Every drive in a prosthetic hand ends in this screw, which must move a 16-tooth gear and also lock it when the current is off. The gear has module 0.7, a pressure angle of 14.5° and hardened teeth, cut for a right-hand thread and with their profile shifted 0.5 mm outward; its axis is 9 mm from yours. Positions count from the point nearest that axis.

Two bronze bushes with 3 mm bores carry the shaft. Their inner faces stand 4.5 mm to either side; the front one and its shim end at 7 mm, the rear one at 7.7 mm. They also take the thrust: 660 N at rest, 315 N running. The motor's output starts 7.9 mm behind and is a 3 mm socket, 4.4 mm deep, with a flat 1 mm from its centre. It gives up to 0.3 Nm.

The part goes in from behind, through a 7.5 mm bore. Grease stays in the housing. We make 1,800 a year.

Locking asks for a single start: the lead is π × 0.7 = 2.2 mm, shallow enough that friction in thread and shoulders holds the gear. The steel is 16MnCr5, turned and chased on the bar, then case-hardened to match the gear's teeth. The journals and shoulders are ground, the flanks polished.

The thread has a pitch diameter of 5.8 mm and is 7.2 mm over the tips, so it passes the 7.5 mm bore. It is 7 mm long.

Short hubs, 4.4 mm across, end in the thrust shoulders. The thread's gap cuts 0.14 mm into them and runs out through the shoulders, so of a ring of 8.1 mm² on the bronze 7.5 mm² bear: 660 N gives about 88 MPa at rest and 315 N about 42 MPa running. The shoulders are 8.95 mm apart between faces at 9 mm, which leaves 0.05 mm of end play.

The journals measure 2.97 mm. The rear one runs on to 12 mm and has a flat from 7.7 mm, which takes the motor's torque without a coupling.

CAD program (build123d, mm):

```python
"""Worm."""

import math
from build123d import *

MODULE = 0.7
PRESSURE_ANGLE = 14.5
BACKLASH = 0.025  # taken off worm and wheel alike
WORM_D = 5.8
WORM_TIP = WORM_D / 2 + MODULE
WORM_ROOT = WORM_D / 2 - 1.2 * MODULE
WORM_LEAD = math.pi * MODULE
WORM_ROOM, WORM_PLAY = 9, 0.05  # between the bushes
WORM_THREAD, WORM_HUB_D = 7, 4.4
WORM_GAP = WORM_LEAD / 2 - (WORM_D - 2 * WORM_ROOT) * math.tan(math.radians(PRESSURE_ANGLE)) + BACKLASH  # at the root
JOURNAL_D = 3
WORM_BUSH_LENGTH = 2.5
WORM_BUSH_END = WORM_ROOM / 2 + WORM_BUSH_LENGTH
REAR_FLANGE = 0.7
WORM_TAIL, SHAFT_FLAT = 12, 1  # the rear journal ends in a flat, inside the gearhead's output
MOTOR_RIM = WORM_BUSH_END + REAR_FLANGE
PIN_PLAY = 0.03


def belt(*wheels):
    """The face inside a belt that runs anticlockwise round wheels (x, y, radius); it passes inside those of negative radius."""
    runs = []
    for (x0, y0, r0), (x1, y1, r1) in zip(wheels, wheels[1:] + wheels[:1]):
        way = math.atan2(y1 - y0, x1 - x0) - math.asin((r1 - r0) / math.hypot(x1 - x0, y1 - y0))
        out = Vector(math.sin(way), -math.cos(way))
        runs.append((Vector(x0, y0) + out * r0, Vector(x1, y1) + out * r1))
    edges = []
    for (start, end), (onward, _), wheel in zip(runs, runs[1:] + runs[:1], wheels[1:] + wheels[:1]):
        edges.append(Edge.make_line(start, end))
        if wheel[2]:
            edges.append(Edge.make_tangent_arc(end, end - start, onward))
    return Face(Wire(edges))


def outline(*corners):
    """The face inside an anticlockwise polygon of corners (x, y) or (x, y, radius)."""
    wheels = []
    for a, b, c in zip(corners[-1:] + corners[:-1], corners, corners[1:] + corners[:1]):
        here, radius = Vector(*b[:2]), b[2] if len(b) > 2 else 0
        back, on = (Vector(*a[:2]) - here).normalized(), (Vector(*c[:2]) - here).normalized()
        centre = here + (back + on) * (radius / on.cross(back).length)
        wheels.append((centre.X, centre.Y, math.copysign(radius, on.cross(back).Z)))
    return belt(*wheels)


def lathed(*corners):
    """An anticlockwise outline of (radius, z) turned about z."""
    return Solid.revolve(Plane.XZ * outline(*corners), 360, Axis.Z)


def journal_line(end, stock=0.0):
    """Radius and distance from the worm's middle along a journal, from its end over the thrust shoulder to the thread."""
    r, shoulder = (JOURNAL_D - PIN_PLAY) / 2 + stock, (WORM_ROOM - WORM_PLAY) / 2 + stock
    return ((r - 0.3 - stock, end), (r, end - 0.3 - stock), (r, shoulder), (WORM_HUB_D / 2, shoulder), (WORM_HUB_D / 2, WORM_THREAD / 2), (WORM_TIP, WORM_THREAD / 2))


WORM_NOSE = WORM_BUSH_END - 0.3

tip, root = WORM_TIP, WORM_ROOT
mouth = WORM_GAP / 2 + (tip + 0.1 - root) * math.tan(math.radians(PRESSURE_ANGLE))
with BuildPart() as worm:
    add(lathed((0, -WORM_TAIL), *((r, -z) for r, z in journal_line(WORM_TAIL)), *journal_line(WORM_NOSE)[::-1], (0, WORM_NOSE)))
    gap = Plane.XZ * outline((root, -WORM_GAP / 2), (tip + 0.1, -mouth), (tip + 0.1, mouth), (root, WORM_GAP / 2))
    one_turn = Solid.sweep(gap, Edge.make_helix(WORM_LEAD, WORM_LEAD, root), is_frenet=True)
    for k in range(-3, 3):  # a right-hand thread whose gap faces the wheel at z = 0
        add(Pos(0, 0, k * WORM_LEAD) * Rot(0, 0, 180) * one_turn, mode=Mode.SUBTRACT)
    with Locations((SHAFT_FLAT - PIN_PLAY / 2, 0, -MOTOR_RIM)):
        Box(JOURNAL_D, JOURNAL_D, WORM_TAIL, align=(Align.MIN, Align.CENTER, Align.MAX), mode=Mode.SUBTRACT)

result = worm.part
```
